This is the outer half of a greased toy gearbox, which also ties two brick beams of the robot's frame together. Datum: output axis for x and y (up), outer face for z (inward).

- A lid closes it at z 16.6, held by screws. It also carries the inner ends of the output shaft and of both gear pins.
- Output shaft: 5.3 mm journal at (0, 0), with a 10.3 mm radius wheel at z 6 to 10.
- Two gears of 9.3 mm radius run on 2 mm steel pins fixed here: at (5.9, 11.0), z 5.6 to 13, and at (−5.4, 13.4), z 8.6 to 16. Up to 20 N acts on a pin.
- A motor shaft at (−12.1, 22.7) ends at z 8.5.
- A beam 6.3 mm thick rests on top, its underside at y 20.5 and its middle at z 4.7. It has 4.28 mm pegs, 3.1 mm long, at x 0 and ±12.6.
- A second beam lies on the outer face, with 4.2 mm holes at x ±6.3 and ±12.6, y 0. It brings 48 N upward.
- Room: x ±27, y −13.1 to 35.4.
- 4,000 a year.

One box has to hold gear centres accurately and take frame loads, so everything is moulded into a single ABS piece with 1.4 mm walls, 34.6 mm wide and 46.6 mm high.

The top steps back by 8.2 mm to form a ledge for the upper beam. Five 4.2 mm sockets on the brick pitch sink into a bar under it and take the beam's pegs. Four pegs on the outer face hold the second beam: 48 N is 12 N each, about 1 MPa in a 3.5 mm square.

The steel pins are pressed to the floor of blind seats, 3.5 and 4.5 mm deep, which sets their height without a gauge. A rib ties the taller pin boss to the socket bar. The output journal runs in a plain boss. The motor shaft's tip enters a 2.6 mm hole in the step.

Four ribbed bosses take thread-forming screws. The case parts at its rim with 0.6° of draft, and one slide forms the ledge with its sockets.

CAD program (CadQuery, mm):

```python
"""Gear case."""

from math import cos, radians, sin, tan
import cadquery as cq

DRAFT = 0.6
ROOT_FILLET, ROOM_CORNER = 0.7, 1.1  # inside corners of the mouldings: half a wall at a floor or web, and between two walls at the mouth
LEAD_IN = 0.3
SIDES = (-1, 1)  # left, right
KNURL_SEAT = 1.96  # for a 2 mm pin that is knurled to 2.2 where it is pressed in
PITCH = 6.3
EDGE = 4.7  # outer holes to the edge
HOLE = 4.2
RIM = 1.1
RECESS = 1.9
PEG = HOLE + 0.08  # across its four narrow corners, which grip as crush ribs; brick moulds hold 0.02
PEG_FLATS = 3.5
PEG_LENGTH = 3.1
END_FLOAT = 0.2
MODULE = 0.5
PINION_TEETH, WHEEL_TEETH, OUTPUT_TEETH = 10, 36, 40
STAGE_ANGLES = (62, 168, 126)  # output to second gear, second to first, first to motor
CASE_HALF, CASE_RADIUS = 2 * PITCH + EDGE, 2.2
CASE_BOTTOM, CASE_LEDGE, CASE_TOP = -12.8, 4 * PITCH - EDGE, 33.8
CASE_STEP, CASE_DEPTH, CASE_WALL = 8.2, 16.6, 1.4
CASE_SCREWS = {(-12.3, -7.8): 180, (12.3, -7.8): 0, (12.3, 28.8): 0, (1.5, 28.8): 90}  # each with the way to the wall that its rib meets
CASE_BOSS, CASE_BOSS_TOP, CASE_BOSS_CORE = 4.4, 14.4, (2.3, 7.5)
CASE_SCREW, CASE_SCREW_SEAT = (2.2, 6.5), 16.1  # thread-forming screw for plastics
CASE_RIB = (4.3, 1.3)  # from the screw's axis
CASE_SOCKETS, SOCKET_BAR = [k * PITCH for k in range(-2, 3)], (4.5, 8)  # the bar that holds them: depth under the ledge, height
LEDGE_POCKET, LEDGE_POCKET_Z = (2.2, 1.1), 1.45  # beside the sockets, as on a brick's face
LEDGE_POCKETS = [side * x for side in SIDES for x in (PITCH / 2, 1.5 * PITCH, CASE_HALF - 2.2)]
CASE_PEGS = [(k * PITCH, 0) for k in (-2, -1, 1, 2)] + [(k * PITCH, CASE_LEDGE - EDGE) for k in SIDES]
CASE_PIP, CASE_PIP_Y = (1.4, 2), CASE_LEDGE - 1.1  # above the two upper pegs
PIN_BOSS = 4.2
GEAR_PINS = ((1.9, 16), (3.9, 14))  # foot and length: second gear, first gear; each is pressed to the floor of a blind seat
SECOND_Z = 5.6
FIRST_Z = 8.6
JOURNAL, JOURNAL_PLAY, JOURNAL_BOSS = 5.3, 0.15, 7.8  # of the output wheel's shaft, in case and lid
OUTPUT_HUB_Z = 3
MOTOR_SHAFT_ROOM = 2.6


def polar(r, angle, about=(0, 0)):
    return (about[0] + r * cos(radians(angle)), about[1] + r * sin(radians(angle)))


def drafted(r, length):
    """A radius after that length of draft."""
    return r + length * tan(radians(DRAFT))


def drafted_boss(d, at, foot, top):
    """A round boss, or the core of one, with diameter d at its top."""
    return cq.Solid.makeCone(drafted(d / 2, top - foot), d / 2, top - foot, cq.Vector(*at, foot))


def lead_in_hole(d, depth=CASE_DEPTH):
    """The tool for a hole that goes down from z = 0, with a lead-in at its mouth."""
    profile = [(0, 0), (d / 2 + LEAD_IN / 2, 0), (d / 2, -LEAD_IN), (d / 2, -depth), (0, -depth)]
    return cq.Workplane("XZ").polyline(profile).close().revolve(360, (0, 0), (0, 1))


SECOND_AT = polar(MODULE * (OUTPUT_TEETH + PINION_TEETH) / 2, STAGE_ANGLES[0])
FIRST_AT = polar(MODULE * (WHEEL_TEETH + PINION_TEETH) / 2, STAGE_ANGLES[1], SECOND_AT)
MOTOR_AT = polar(MODULE * (WHEEL_TEETH + PINION_TEETH) / 2, STAGE_ANGLES[2], FIRST_AT)


def peg_section(less=0.0):
    return cq.Sketch().circle((PEG - less) / 2).rect(PEG_FLATS - less, PEG_FLATS - less, mode="i")


def peg():
    """A square peg with round corners, down from the case's floor."""
    shoulder = cq.Workplane("XY", origin=(0, 0, 2 * LEAD_IN - PEG_LENGTH))
    tip = shoulder.placeSketch(
        peg_section(), peg_section(2 * LEAD_IN).moved(cq.Location((0, 0, -2 * LEAD_IN)))
    ).loft(ruled=True)
    return shoulder.placeSketch(peg_section()).extrude(PEG_LENGTH - 2 * LEAD_IN + RIM / 2).union(tip)


def case_block(depth, top=CASE_TOP, inset=0.0, corner=CASE_RADIUS):
    """A drafted block with round corners, down from the case's mouth."""
    outline = (
        cq.Sketch()
        .rect(2 * (CASE_HALF - inset), top - CASE_BOTTOM - 2 * inset)
        .vertices()
        .fillet(corner)
    )
    return (
        cq.Workplane("XY", origin=(0, (top + CASE_BOTTOM) / 2, CASE_DEPTH))
        .placeSketch(outline)
        .extrude(-depth, taper=DRAFT)
    )


def screw_pilot(depth):
    """The tool for a case screw's hole, which goes down from z = 0."""
    r = 0.8 * CASE_SCREW[0] / 2
    hole = cq.Solid.makeCone(drafted(r, -depth), r, depth, cq.Vector(0, 0, -depth))
    mouth = cq.Solid.makeCone(r - LEAD_IN / 2, r + LEAD_IN / 2, 2 * LEAD_IN, cq.Vector(0, 0, -2 * LEAD_IN))
    return cq.Workplane(obj=hole).union(mouth)


def case_room():
    """The gear case's inside, before its bosses. It steps down from the back of the ledge, over the bar round the sockets, to the floor."""
    floors = ((CASE_TOP, CASE_STEP + CASE_WALL), (CASE_LEDGE, SOCKET_BAR[1]), (CASE_LEDGE - SOCKET_BAR[0] + CASE_WALL, CASE_WALL))
    pockets = [
        case_block(CASE_DEPTH - z, top, CASE_WALL, ROOM_CORNER).faces("<Z").edges().fillet(ROOT_FILLET)
        for top, z in floors
    ]
    return pockets[0].union(pockets[1]).union(pockets[2])


def case_ledge():
    """The room for the side beam, with five brick holes for its pegs and a pocket beside each."""
    height = CASE_TOP - CASE_LEDGE
    room = (
        cq.Workplane("YZ")
        .polyline([(CASE_LEDGE, 0), (CASE_TOP, 0), (CASE_TOP, drafted(CASE_STEP, height)), (CASE_LEDGE, CASE_STEP)])
        .close()
        .extrude(CASE_HALF, both=True)
    )
    socket = lead_in_hole(HOLE, PEG_LENGTH + END_FLOAT).rotate((0, 0, 0), (1, 0, 0), -90)
    for x in CASE_SOCKETS:
        room = room.union(socket.translate((x, CASE_LEDGE, EDGE)))
    pockets = (
        cq.Workplane("XZ", origin=(0, CASE_LEDGE, 0))
        .pushPoints([(x, LEDGE_POCKET_Z) for x in LEDGE_POCKETS])
        .rect(*LEDGE_POCKET)
        .extrude(RECESS, taper=DRAFT)
    )
    return room.union(pockets)


one_peg = peg()
floor, ledge_floor, pilot = CASE_WALL / 2, CASE_STEP + CASE_WALL / 2, screw_pilot(CASE_BOSS_TOP - CASE_SCREW_SEAT + CASE_SCREW[1] + 0.5)

part = case_block(CASE_DEPTH).cut(case_room())

# the rib from the sockets' bar to the first gear's pin
bar_rib = (
    cq.Workplane("XY", origin=(*FIRST_AT, floor))
    .center(0, PIN_BOSS / 2)
    .rect(PIN_BOSS - 1, PIN_BOSS)
    .extrude(SOCKET_BAR[1] - floor, taper=DRAFT)
)
part = part.union(bar_rib).cut(case_ledge())

for at, to_wall in CASE_SCREWS.items():
    foot = floor if at[1] < CASE_LEDGE else ledge_floor
    rib = (
        cq.Workplane("XY", origin=(*at, foot))
        .transformed(rotate=(0, 0, to_wall))
        .center(CASE_RIB[0] / 2, 0)
        .rect(*CASE_RIB)
        .extrude(CASE_BOSS_TOP - 0.5 - foot, taper=DRAFT)
    )
    part = part.union(drafted_boss(CASE_BOSS, at, foot, CASE_BOSS_TOP)).union(rib)
    if foot == floor:  # cored from outside
        part = part.cut(drafted_boss(CASE_BOSS_CORE[0], at, 0, CASE_BOSS_CORE[1]))
    part = part.cut(pilot.translate((*at, CASE_BOSS_TOP)))

# output bearing
bearing_top = OUTPUT_HUB_Z - END_FLOAT
bearing = cq.Workplane("XY", origin=(0, 0, floor)).circle(JOURNAL_BOSS / 2).extrude(bearing_top - floor)
part = part.union(bearing).cut(lead_in_hole(JOURNAL + JOURNAL_PLAY).translate((0, 0, bearing_top)))

part = part.cut(
    cq.Workplane("XY", origin=(*MOTOR_AT, CASE_STEP)).circle(MOTOR_SHAFT_ROOM / 2).extrude(CASE_WALL)
)

for at, gear_z, (pin_z, _) in zip((SECOND_AT, FIRST_AT), (SECOND_Z, FIRST_Z), GEAR_PINS):
    top = gear_z - END_FLOAT
    part = part.union(drafted_boss(PIN_BOSS, at, floor, top))
    part = part.cut(lead_in_hole(KNURL_SEAT, top - pin_z).translate((*at, top)))

for at in CASE_PEGS:
    part = part.union(one_peg.translate((*at, 0)))

pips = (
    cq.Workplane("XY")
    .pushPoints([(side * PITCH, CASE_PIP_Y) for side in SIDES])
    .circle(CASE_PIP[0] / 2)
    .extrude(-CASE_PIP[1])
)
result = part.union(pips)
```
